- Purpose: to surround and retain the loose steel ball on which a 0.5 kg classroom robot trails, also when a child picks the robot up.
- Datum: centre of the ball, with the robot on the floor.
- Ball: 20 mm, 33 g, free to roll any way. The floor is 10 mm below the datum.
- Cap above: its flat underside is 6.5 mm above the datum. From it a round spigot, 20.4 mm across, reaches 1.2 mm down.
- Two M3 screws, 31 mm apart, come from below through this part and the cap into posts.
- The cap takes the robot's weight. This part carries the ball when lifted, 0.3 N, and light side pushes from rolling.
- The ball goes in from above.
- Dry floors with dust; the part must stay well clear of the floor.
- Quantity: 4,000 a year.

The ball rubs on this part, so I mould it in acetal, which slides well on steel without grease.

The bore gives the ball 0.2 mm of play at its middle and widens to 20.7 mm at the top, where it takes the cap's spigot. Below the middle it narrows to an 18.8 mm mouth, so the 20 mm ball can't drop out. Because the room widens all the way up, one plain core draws out of the top and the retaining lip costs no slide.

The mouth lies 4.5 mm below the ball's centre, which leaves 5.5 mm to the floor. It is open, so dust can fall out.

Walls are 1.6 mm. A 2 mm flange with two 3.2 mm holes lies flat under the cap. Its ears run into the round middle with 4 mm fillets, so the corners there aren't sharp.

CAD program (CadQuery, mm):

```python
"""Caster cup. Its lip keeps the ball from dropping out."""

import cadquery as cq

M3_HOLE = 3.2
WHEEL_D = 43
AXLE_Z = WHEEL_D / 2
MOTOR_H = 10
POST_L = 8
LOW_UNDER = AXLE_Z + MOTOR_H / 2
BALL_D = 20
BALL_PLAY = 0.2
CASTER_PITCH = 31
CASTER_FLANGE = 2
CASTER_WALL = 1.6
CASTER_LIP = 4.5
CASTER_TOP = LOW_UNDER - POST_L - BALL_D / 2


def caster_flange():
    return (
        cq.Workplane("XY")
        .slot2D(CASTER_PITCH + 9, 9)
        .extrude(CASTER_FLANGE)
        .union(cq.Workplane("XY").circle(BALL_D / 2 + 3).extrude(CASTER_FLANGE))
        .edges("|Z")
        .filter(lambda e: abs(e.Center().x) < BALL_D / 2 + 3 and abs(e.Center().y) > 1)
        .fillet(4)
        .faces(">Z")
        .workplane(origin=(0, 0, 0))
        .rarray(CASTER_PITCH, 1, 2, 1)
        .hole(M3_HOLE)
    )


def cup_room(wall=0):
    """The room for the ball, or with a wall the cup's outside. The origin is the middle of the ball."""
    top, radius = CASTER_TOP - CASTER_FLANGE, BALL_D / 2 + BALL_PLAY + wall
    return (
        cq.Workplane("XZ")
        .polyline([(0, -CASTER_LIP), (radius - 0.8, -CASTER_LIP), (radius, -0.8), (radius + 0.15, top), (0, top)])
        .close()
        .revolve(360, (0, 0, 0), (0, 1, 0))
    )


cup = (
    caster_flange()
    .translate((0, 0, CASTER_TOP - 2 * CASTER_FLANGE))
    .union(cup_room(CASTER_WALL))
    .cut(cup_room())
)

result = cup
```
